A rollator's caster stem turns in two 6001 bearings, pressed into one 28 mm bore. This piece keeps the bearings apart and passes the wheel's upward thrust, up to 560 N, from the lower one to the upper.

Datum: the lower bearing's upper face. The upper bearing starts 12 mm above it. Each bearing's outer ring offers a flat land from 24.8 to 28 mm diameter; inside that are seals, 0.4 mm back from the bearing's faces, and the turning inner ring, which must not be touched. The stem is 12 mm thick.

An M5 screw comes in from one side, 8 mm above the datum, and stands in a groove in the stem to hold it in. It has to get past this piece.

Grease and some damp. Number needed: 40,000 a year.

Only the outer rings may be touched, so this is a thin ring, 27 mm outside and 24 mm inside. It drops into the 28 mm bore with 0.5 mm of room all round and bears on the lands between 24.8 and 27 mm. Its inner edge overhangs the seals by 0.4 mm, or 0.9 mm on the far side when the ring lies against the bore, but they stand 0.4 mm back and stay clear. Its length is the 12 mm between the bearings.

A 5.5 mm hole in one wall, 8 mm from the lower end, lets the M5 screw through with 0.25 mm of play a side. It leaves 1.25 mm of metal above it. The ring has to be turned until the hole meets the screw.

Thrust is no problem: 560 N over the 112 mm² left at the hole is 5 MPa. Sawn 6061 tube, drilled and tumbled, is enough.

The model, in CadQuery:

```python
"""Stem spacer. Between the outer rings; the caster screw passes through it"""

import cadquery as cq

BEARING_6001 = (12, 17.1, 28, 8)  # bore, inner ring, outside, width
NECK_Z, NECK_D, SEAT_DEPTH = 222, 36, 28
KEEPER_Z = NECK_Z + 16
SPACER_Z = NECK_Z + BEARING_6001[3]
SPACER_HOLE = 5.5
SPACERS = {"stem": (24, 27, SEAT_DEPTH - 2 * BEARING_6001[3])}  # bore, outside, length


def make_ring(bore, outside, length):
    """A plain ring, standing on z = 0."""
    return cq.Workplane("XY").circle(outside / 2).circle(bore / 2).extrude(length)


screw_hole = (
    cq.Workplane("YZ", origin=(0, 0, KEEPER_Z - SPACER_Z))
    .circle(SPACER_HOLE / 2)
    .extrude(NECK_D)
)
spacer = make_ring(*SPACERS["stem"]).cut(screw_hole)

result = spacer
```
